When a robotic mower's nose is lifted, its caster drops and a sensor must notice. This part sits on top of the caster's stem. Heights are from the top of the upper bush's flange, with the caster loaded.

- Stem: 8 mm, swivels endlessly, ends at 8 mm; its end is tapped M4, for a screw with a washer 15 mm across and 1 mm thick.
- Bush: plastic, flange 15 mm across. The stem may drop 6 mm, and this part must stop it there.
- Carries a ring magnet, 20 × 12 × 3 mm, centred on the stem, for a sensor beside it.
- Load: 8 N from spring and caster, with a small knock at each lift.
- Room: a rubber cover, 22 mm across inside, closed at 17 mm.
- Dry side, no grease; 100,000 a year.

The drop fixes the underside: it hangs 6 mm above the flange and lands on it when the caster falls. It may land turning, plastic on plastic without grease, so I choose acetal, which slides well and takes small knocks.

The stem ends 2 mm higher, so it enters a pocket 2 mm deep and 8.2 mm wide, which centres the part. A 2.8 mm roof with a 4.4 mm hole lies on the stem's end and takes the M4 screw.

Round that roof is a step 20 mm across. The magnet drops over the roof, which is 11.8 mm across, and lies on the step. One washer under the screw's head presses the magnet on the step, and with it the part on the stem, so that the magnet needs no adhesive. For that the roof is 0.2 mm lower than the magnet. If both were 3 mm high, with 0.1 mm of tolerance on the magnet and 0.05 mm on the roof, the magnet could be 0.15 mm lower than the roof and lie loose. With the roof at 2.8 mm, the magnet stands at least 0.05 mm above it, and the washer always meets the magnet first. At 20 mm across it turns freely inside the rubber cover.

It is moulded with a straight pull and gated on the rim of the step, away from the face that lands and from the magnet's seat.

The part in build123d (millimetres):

```python
"""Magnet cap. z runs up from the lawn; the top of the upper bush's flange is at z = 119."""

import math
from functools import cache
from build123d import *

CASTER_DROP = 6
FLOOR_Z = 90
STEM_D = 8
STEM_TOP = 127
BUSH_Z = (FLOOR_Z, 118)
RING_MAGNET = (20, 12, 3)


def outline(corners, grow=0.0, z=0.0):
    """A polygon of corners (x, y, radius), anticlockwise, offset outward by grow."""
    points, bends, edges = [Vector(x, y, z) for x, y, _ in corners], [], []
    for k, point in enumerate(points):
        a, b = (point - points[k - 1]).normalized(), (points[(k + 1) % len(points)] - point).normalized()
        turn = math.atan2(a.cross(b).Z, a.dot(b))
        point += Vector(a.Y + b.Y, -a.X - b.X) * (grow / (1 + a.dot(b)))
        radius = corners[k][2] and max(corners[k][2] + grow * math.copysign(1, turn), 0.3)
        reach = radius * math.tan(abs(turn) / 2)
        bends.append((point - a * reach, a, point + b * reach))
    for (start, way, end), (following, _, _) in zip(bends, bends[1:] + bends[:1]):
        if (end - start).length > 1e-6:
            edges.append(Edge.make_tangent_arc(start, way, end))
        if (following - end).length > 1e-6:
            edges.append(Edge.make_line(end, following))
    return Wire(edges)


def turned(profile):
    """A body of revolution about z from corners (r, z) or (r, z, radius), anticlockwise."""
    return Solid.revolve(Plane.XZ * Face(outline([(*p, 0)[:3] for p in profile])), 360, Axis.Z)


CAP_Z = BUSH_Z[1] + 1 + CASTER_DROP


@cache
def make_magnet_cap():
    outer, bore, thick = RING_MAGNET
    roof = STEM_TOP + thick - 0.2  # lower than the magnet, so that the washer always clamps the magnet
    with BuildPart() as cap:  # it stops the drop, and takes the magnet away from the lift sensor
        add(turned([(STEM_D / 2 + 0.1, CAP_Z), (outer / 2, CAP_Z), (outer / 2, STEM_TOP), (bore / 2 - 0.1, STEM_TOP), (bore / 2 - 0.1, roof - 0.4), (bore / 2 - 0.5, roof),
                    (2.2, roof), (2.2, STEM_TOP), (STEM_D / 2 + 0.1, STEM_TOP)]))
    return cap.part


result = make_magnet_cap()
```
